- Couples a clamp spindle to an airlock door, so that the turning spindle can draw the door off its seal while the door itself stands still.
- It sits on the door's flat outer face, over a pad 28 mm across and 2 mm thick. On the pad bears the spindle's head, 28 mm across and 6 mm thick. A 20 mm shank leads outward from it.
- The door has four M5 blind threads on a 42 mm circle, 9.5 mm deep.
- Room: with the door drawn back, a bar crosses 14.5 mm above the door's face, over the screws too.
- Loads: the door's weight, about 5.5 kg, hangs across the spindle. If someone forces the handle while the airlock is under vacuum, the pull reaches an estimated 5.3 kN.
- Dry gas or lab air, 10 to 40 °C; 300 a year.

The head must turn freely yet pull without much lost motion, in very little height. I turn the ring from C360 brass, which cuts easily and runs well against a steel spindle, then drill the screw holes and nickel-plate it with the pocket and the outer bore plugged. There the spindle must run on bare brass, as nickel can gall on steel.

The pocket is 28.15 mm across and 8.15 deep for a head and pad of 28 x 8, and the outer bore is 20.15 for the 20 mm shank. So the play is 0.15 mm, both across and along: the spindle swivels, and the door follows almost at once when it is drawn back.

The ring is 12 mm thick, 2.5 less than the room under the bar. That leaves a lip of 3.85 mm over the head. A forced pull shears it with 5300 / (π x 28.15 x 3.85) = 16 MPa, which is little for brass.

The M5 socket heads are sunk 5.5 mm. Left on top, they would stand 17 mm above the door and strike the bar. The outside diameter of 56 mm keeps about 2 mm of metal round each counterbore.

The model, in FreeCAD:

```python
"""Retainer."""

import math

import FreeCAD as App
import Part
from FreeCAD import Vector

PAD_D = 28
PAD_T = 2
HEAD_T = 6
SHANK_D = 20
RETAINER_D, RETAINER_T, RETAINER_PCD, RETAINER_SINK, SWIVEL_PLAY = 56, 12, 42, 5.5, 0.15
RETAINER_BORES = (5.5, 9.5)  # for M5 socket screws
RETAINER_HOLES = [
    (RETAINER_PCD / 2 * math.cos(math.radians(a)), RETAINER_PCD / 2 * math.sin(math.radians(a)))
    for a in (45, 135, 225, 315)
]


def disc(d, z0, z1, x=0, y=0):
    return Part.makeCylinder(d / 2, z1 - z0, Vector(x, y, z0))


def rim(part, d, z):
    """The round edge of this diameter at this height."""
    return [
        e for e in part.Edges
        if isinstance(e.Curve, Part.Circle)
        and abs(2 * e.Curve.Radius - d) < 1e-3
        and abs(e.Curve.Center.z - z) < 1e-3
    ]


retainer = disc(RETAINER_D, 0, RETAINER_T)
retainer = retainer.makeChamfer(1, rim(retainer, RETAINER_D, RETAINER_T))
retainer = retainer.cut(disc(PAD_D + SWIVEL_PLAY, 0, PAD_T + HEAD_T + SWIVEL_PLAY))
retainer = retainer.cut(disc(SHANK_D + SWIVEL_PLAY, 0, RETAINER_T))
for x, y in RETAINER_HOLES:
    retainer = retainer.cut(disc(RETAINER_BORES[0], 0, RETAINER_T, x, y))
    retainer = retainer.cut(disc(RETAINER_BORES[1], RETAINER_T - RETAINER_SINK, RETAINER_T, x, y))

result = retainer.removeSplitter()
Part.show(result)
```
